This part closes the rear of a thruster pod at 30 m depth in sea water and carries the propeller shaft. Take x forward from the pod tube's rear end. The tube is 70 mm outside; its bore is 64.6 mm to x = 25.5, then narrows evenly to 63 mm at x = 28.5 and stays so to x = 37, with M4 screws from the hull's side at x = 11 and 23. The 6 mm shaft has 626 bearings (19 x 6 mm) at x = -50 to -44 and 21 to 27, and, aft of these, two 16 x 7 mm lip seals with a 1 mm shim between them. The propeller's 24 mm hub starts at x = -70. A motor mount with a 36 mm spigot, 3 mm long, and four M3 screws on 25.5 mm radius seats at x = 36. Three 6 mm pins, 120° apart and raked 23° aft, carry a duct from feet at x = -45; together they may take 200 N.

Bearings, seals and motor must share one axis, so I turn all their seats in one piece. Acetal needs no coating in sea water, cuts to a bearing fit and takes pressed pins. The water pushes the cone into the tube with 0.3 x π/4 x 63² = 935 N, under 4 MPa on its shoulder, so the two screws need not resist it.

Outside, one arc of about 112 mm radius runs from 70 mm down to 26 mm at x = -68, close to the propeller's hub. The spigot is 64.5 mm over the screw holes and 62.9 mm beyond them, with the O-ring on the smaller part, so the ring never drags across a hole.

Acetal shrinks more than the steel shaft, by about 0.15 mm between the bearings in ice-cold water. The circlip's groove therefore leaves 0.3 mm of float. The pins sit 14 mm deep in 5.9 mm holes. Threads in acetal would wear under the motor mount, so its four screws go into brass inserts.

The part in CadQuery (millimetres):

```python
"""Tail cone."""

import math
import cadquery as cq

PITCH = {2: 0.4, 3: 0.5, 4: 0.7, 5: 0.8, 6: 1, 8: 1.25, 10: 1.5, 12: 1.75}  # ISO coarse threads
TAP_DEPTH = {"bezel": 10, "hub cone": 13, "pod screw": 17, "reflector": 5, "pinch": 17.2, "guard": 6.5, "strut": 9, "converter": 5.5}
INSERT_D, INSERT_L = 4, 6  # knurled M3 inserts
THIN_SEAM = 1.2
POD_D, TAIL_L, TAIL_TIP = 70, 68, 26
POD_SEAT = 63
POD_SEAM_D = 67
TAIL_MOUTH, TAIL_STEP = 64.6, 25.5  # the bore is wider over the screw holes, so that the O-ring passes them untouched
TAIL_SPIGOT, TAIL_GROOVE, TAIL_SCREWS = 36, 29.5, (11, 23)
BEARING_D, BEARING_W, BEARING_X = 19, 6, (-50, 21)  # 626 bearings
SEAL_D = 16
SEAL_X = -52.5
CIRCLIP_X = BEARING_X[1] + BEARING_W + 0.3  # end float: the acetal cone shrinks by 0.15 between the bearings in ice-cold water
MOUNT_D = 36
MOUNT_SPIGOT = 3
MOUNT_SCREW_R = 25.5
MOUNT_ANGLES = (45, 135, 225, 315)
STRUT_RAKE = 23
STRUT_ANGLES = (60, 180, 300)
STRUT_SINK = 14
STRUT_HOLE = 5.9
POD_R = POD_D / 2
TAIL_ARC = ((TAIL_L - THIN_SEAM) ** 2 + (POD_R - TAIL_TIP / 2) ** 2) / (POD_D - TAIL_TIP)


def polar(r, angle, centre=(0, 0)):
    return centre[0] + r * math.cos(math.radians(angle)), centre[1] + r * math.sin(math.radians(angle))


def radial(x, angle, r):
    """A place on a body that lies along x, with z pointing outward."""
    return cq.Location((x, 0, 0), (1, 0, 0), angle - 90) * cq.Location((0, 0, r))


STRUT_FOOT = (-THIN_SEAM - TAIL_ARC * math.sin(math.radians(STRUT_RAKE)), POD_R - TAIL_ARC * (1 - math.cos(math.radians(STRUT_RAKE))))
STRUT_FEET = [radial(STRUT_FOOT[0], a, STRUT_FOOT[1]) * cq.Location((0, 0, 0), (0, 1, 0), -STRUT_RAKE) for a in STRUT_ANGLES]


def groove(start, width, d, root):
    return [(start, d), (start, root), (start + width, root), (start + width, d)]


def tapped(d, depth):
    """The room of a blind tapped hole under z = 0: the thread, two pitches more of the tap drill, and its point."""
    core, end = d - PITCH[d], depth + 2 * PITCH[d]
    return (
        cq.Workplane("XZ")
        .polyline([(0, -end - 0.3 * core), (core / 2, -end), (core / 2, -depth), (d / 2, -depth), (d / 2, 0), (0, 0)])
        .close()
        .revolve(360, (0, 0, 0), (0, 1, 0))
    )


pilot, spigot, register = TAIL_MOUTH - 0.1, POD_SEAT - 0.1, TAIL_SPIGOT - MOUNT_SPIGOT - 0.3

# (place along the axis, diameter), from the seam round to the seal
profile = [
    (-THIN_SEAM, POD_SEAM_D), (0, POD_SEAM_D), (0, pilot), (TAIL_STEP, pilot), (TAIL_STEP + 1, spigot),
    *groove(TAIL_GROOVE, 3.15, spigot, POD_SEAT - 4), (TAIL_SPIGOT - 1, spigot), (TAIL_SPIGOT, spigot - 1),
    (TAIL_SPIGOT, MOUNT_D + 1), (TAIL_SPIGOT - 0.5, MOUNT_D), (register, MOUNT_D),
    (register, BEARING_D + 1), (register - 0.5, BEARING_D),
    *groove(CIRCLIP_X, 1.1, BEARING_D, BEARING_D + 1)[::-1], (BEARING_X[0], BEARING_D), (BEARING_X[0], 13),
    (SEAL_X, 13), (SEAL_X, SEAL_D), (1.2 - TAIL_L, SEAL_D),
]
cone = (
    cq.Workplane("XY")
    .moveTo(-TAIL_L, (SEAL_D + 1) / 2)
    .lineTo(-TAIL_L, TAIL_TIP / 2)
    .threePointArc(STRUT_FOOT, (-THIN_SEAM, POD_R))
    .polyline([(x, d / 2) for x, d in profile], includeCurrent=True)
    .close()
    .revolve(360, (0, 0, 0), (1, 0, 0))
)

# heat-set inserts for the motor mount
cone = cone.cut(
    cq.Workplane("YZ", origin=(TAIL_SPIGOT, 0, 0))
    .pushPoints([polar(MOUNT_SCREW_R, a) for a in MOUNT_ANGLES])
    .circle(INSERT_D / 2)
    .extrude(-(INSERT_L + 2))
)

pod_screw = tapped(4, TAP_DEPTH["pod screw"]).val()
for x in TAIL_SCREWS:
    cone = cone.cut(cq.Workplane(obj=pod_screw.moved(radial(x, 180, pilot / 2))))

strut_hole = cq.Workplane("XY").circle(STRUT_HOLE / 2).extrude(-STRUT_SINK).val()
for foot in STRUT_FEET:
    cone = cone.cut(cq.Workplane(obj=strut_hole.moved(foot)))

result = cone
```
